- Fixed part of a hand clamp that holds a ball machine's turntable at its aim.
- Datum: the turntable's axis. The clamp travels on a 134 mm radius, 20° to each side of its middle.
- A carriage bolt passes through from below. Its neck is 10 mm square and 6 mm long, and its head 24 mm across and 5 mm high. A 22 mm sleeve presses from above with about 2.5 kN.
- The part must stop the bolt's neck at both ends of travel.
- It rests on four spacers, 5.5 mm high, with M6 screws into the deck at radius 147 mm, at ±31° and ±41°.
- Room: inside a bearing ring of 160 mm inner radius, with 16.5 mm between spacers and turntable.
- A shot can twist the turntable with 125 N m, which is 930 N at the bolt.
- Wet grass. 100 a year.

The clamp rubs on both faces outdoors, where paint would wear through, so I choose bare 304 plate, 6.35 mm thick. Laser cutting gives the whole outline, and tumbling takes off the burrs.

The slot is 10.6 mm wide, 0.3 mm clear of the neck on each side, so the square neck can't turn while the lever is tightened. The slot's ends meet the neck at 20°, which makes it the travel stop too.

Not every M10 carriage bolt fits: the standard lets the neck be up to 10.58 mm square and 6.6 mm long. Such a neck can jam in the curved slot, and stands 0.25 mm above the plate, where the sleeve lands on it and clamps nothing. So I have every bolt gauged, and only necks up to 10.3 mm square and 6.2 mm long used.

The band runs from 116 to 157 mm radius. That covers the full width of the sleeve and the bolt's head, and clears the bearing ring by 3 mm. It spans 46° to each side to take in the outer screws.

Bolt and sleeve squeeze the plate from opposite sides, so the lever's 5 kN stays within the clamp. The screws carry only the 930 N along the slot.

The grip needs more than the 2.5 kN of a star knob. At a friction of 0.15, for wet steel, the plate's two faces then hold 2 × 0.15 × 2.5 kN = 750 N, which is 180 N too little, so a shot can shift the aim. I therefore ask the clamp's designer for an adjustable M10 clamping lever at least 80 mm long in the knob's place. A pull of 125 N at its end is 10 N m, which squeezes the plate with about 5 kN and holds 1.5 kN. The lever must lift and reset, as the machine's post stands 42 mm from the bolt and bars a full turn. Its thread must be at least 18 mm deep, for the 16 mm of bolt above the sleeve, and its hub no wider than the sleeve, to clear the post's foot.

The model, in FreeCAD:

```python
"""Yaw sector."""

import math

import FreeCAD as App
import Part
from FreeCAD import Vector

YAW_SWING = 20
CLEAR = {3: 3.4, 4: 4.5, 5: 5.5, 6: 6.6, 8: 9}
SECTOR_IN, SECTOR_OUT, SECTOR_T, SECTOR_SPAN, SECTOR_PCR, SECTOR_ANGLES = 116, 157, 6.35, 46, 147, (-41, -31, 31, 41)
CLAMP_R = 134
CLAMP_NECK = (10, 6)  # gauge the bolts: necks up to 10.3 square and 6.2 long fit
SIDES = (-1, 1)


def polar(radius, degrees):
    return radius * math.cos(math.radians(degrees)), radius * math.sin(math.radians(degrees))


SECTOR_SCREWS = [polar(SECTOR_PCR, a - 90) for a in SECTOR_ANGLES]


def ring_sector(inner, outer, span, wider=0):
    """A piece of a ring, span degrees to each side of -y, and wider by so much at each end."""
    apex = wider / math.sin(math.radians(span))
    ring = Part.makeCylinder(outer, SECTOR_T).cut(Part.makeCylinder(inner, SECTOR_T))
    corners = [Vector(0, apex, 0)]
    corners += [Vector(x, y + apex, 0) for x, y in (polar(2 * outer, side * span - 90) for side in SIDES)]
    wedge = Part.Face(Part.makePolygon(corners + corners[:1])).extrude(Vector(0, 0, SECTOR_T))
    return ring.common(wedge)


def make_yaw_sector():
    """The clamping lever squeezes it between the bolt's head and the sleeve; the ends of its slot stop the bolt's square neck."""
    half = CLAMP_NECK[0] / 2
    sector = ring_sector(SECTOR_IN, SECTOR_OUT, SECTOR_SPAN)
    sector = sector.makeFillet(5, [e for e in sector.Edges if e.BoundBox.ZLength > SECTOR_T / 2])
    slot = ring_sector(CLAMP_R - half - 0.3, CLAMP_R + half + 0.3, YAW_SWING, half + 0.05)
    holes = [Part.makeCylinder(CLEAR[6] / 2, SECTOR_T, Vector(x, y, 0)) for x, y in SECTOR_SCREWS]
    return sector.cut([slot] + holes)


result = make_yaw_sector()
Part.show(result)
```
